Two antennas stand side by side on a toy rover's deck, 8.0 mm apart. Each needs a foot that sits on one stud, 4.88 mm across and 1.7 mm high, and turns on it when the antenna is pushed round.

The antenna is a 1.6 mm rod on a round foot, 3.0 mm across and 1.74 mm thick. Each flat face of that foot has a tapered dimple at its centre, 1.34 mm across and 0.34 mm deep, with a sloping groove leading in. It is pushed in from above by hand, must tilt from upright to level both ways, stop there, and stay where it is put.

Load: 1 N sideways on the rod, 13.8 mm from the tilt axis. Yearly need: 120,000.

A slotted dome, 6.7 mm across and 6.0 mm high, leaves 1.3 mm to its neighbour.

The slot is 1.7 mm wide and squeezes the 1.74 mm foot, which holds the tilt by friction. A pip on each cheek, 1.3 mm across and 0.3 mm high, is the pivot. It stands 4.2 mm up and the slot's floor is at 3.4 mm, so the 1.6 mm rod lies on the floor exactly when it is level: that is the stop.

Below, a well takes the round foot. It leaves two bridges about 0.9 mm thick, on which the cheeks spring as the antenna goes in.

The 4.9 mm bore clears the stud except at two narrow lands that press 0.015 mm a side. This lets the rod turn the dome; its hold at 1 N is to be tested.

It is ABS, injection moulded without slides, and gated under one cheek so that the weld line falls in the other and not in a bridge.

CAD program (OpenSCAD, mm):

```openscad
// Lever base. A slotted dome on one stud. A pip on each cheek is the lever's pivot, and the slot's floor its stop.

$fn = 96;

STUD_D = 4.88;
DRAFT = 0.6;
EDGE_R = 0.15;
LAND_ANGLE = 20;  // of a land that grips in a bore
DOME_D = 6.7;  // 6.4 leaves too thin a wall round the stud
DOME_H = 6.0;
DOME_SLOT_W = 1.7;
DOME_SLOT_Z = 3.4;
DOME_SLOT_R = 0.6;
DOME_BORE_D = 4.9;
DOME_SOCKET_H = 2.9;
DOME_GRIP = 0.015;  // light, so that the lever can turn the dome
LEVER_PIVOT_Z = 4.2;
LEVER_PIP = [1.3, 0.3];  // across, high
SIDES = [-1, 1];
eps = 0.01;

function lean(height, draft = DRAFT) = height * tan(draft);

function arc(r, angles, centre = [0, 0]) =
    let (steps = ceil($fn * abs(angles[1] - angles[0]) / 360))
    [for (i = [0 : steps])
        let (a = angles[0] + (angles[1] - angles[0]) * i / steps)
        centre + r * [cos(a), sin(a)]];

// A piece of a ring.
module sector(radii, angles) {
    polygon(concat(arc(radii[0], angles), arc(radii[1], [angles[1], angles[0]])));
}

// A bore that clears its rod but for two narrow lands, so that its wall springs oval and a hand can push the rod in
module gripping_bore(bore_d, rod_d, grip) {
    difference() {
        circle(d = bore_d);
        for (a = [0, 180])
            rotate(a)
                sector([rod_d / 2 - grip, bore_d], [-LAND_ANGLE / 2, LAND_ANGLE / 2]);
    }
}

module socket() {
    gripping_bore(DOME_BORE_D, STUD_D, DOME_GRIP);
}

radius = DOME_D / 2;
shoulder = [radius - lean(DOME_H - radius), DOME_H - radius];
top = [0, DOME_H];
pip_d = LEVER_PIP[0];
pip_h = LEVER_PIP[1];

// centre of the arc from the shoulder to the top
chord = top - shoulder;
dome_centre = (top + shoulder) / 2
    + sqrt(pow(radius, 2) - pow(norm(chord) / 2, 2)) * [-chord.y, chord.x] / norm(chord);
from_shoulder = shoulder - dome_centre;
from_top = top - dome_centre;
dome_angles = [atan2(from_shoulder.y, from_shoulder.x), atan2(from_top.y, from_top.x)];

edge_centre = [radius - lean(EDGE_R) - EDGE_R / cos(DRAFT), EDGE_R];

module dome() {
    rotate_extrude()
        polygon(concat(
            [[0, 0]],
            arc(EDGE_R, [-90, DRAFT], edge_centre),
            [for (p = arc(radius, dome_angles, dome_centre)) [max(p.x, 0), p.y]]
        ));
}

module slot() {
    rotate([90, 0, 90])
        linear_extrude(2 * DOME_D, center = true)
            translate([0, DOME_SLOT_Z + DOME_H / 2])
                offset(r = DOME_SLOT_R)
                    square([DOME_SLOT_W - 2 * DOME_SLOT_R, DOME_H - 2 * DOME_SLOT_R], center = true);
}

module pip() {
    translate([0, 0, -eps])
        cylinder(h = pip_h + eps, r1 = pip_d / 2 + eps, r2 = pip_d / 2 - pip_h);
}

difference() {
    dome();
    translate([0, 0, -eps])
        linear_extrude(DOME_SOCKET_H + eps)
            socket();
    slot();
    // the well for the lever's foot leaves two thin bridges, on which the cheeks spring
    translate([0, 0, -eps])
        linear_extrude(DOME_H + eps)
            intersection() {
                socket();
                square([DOME_D, DOME_SLOT_W], center = true);
            }
}
for (way = SIDES)
    translate([0, way * DOME_SLOT_W / 2, LEVER_PIVOT_Z])
        rotate([way * 90, 0, 0])
            pip();
```
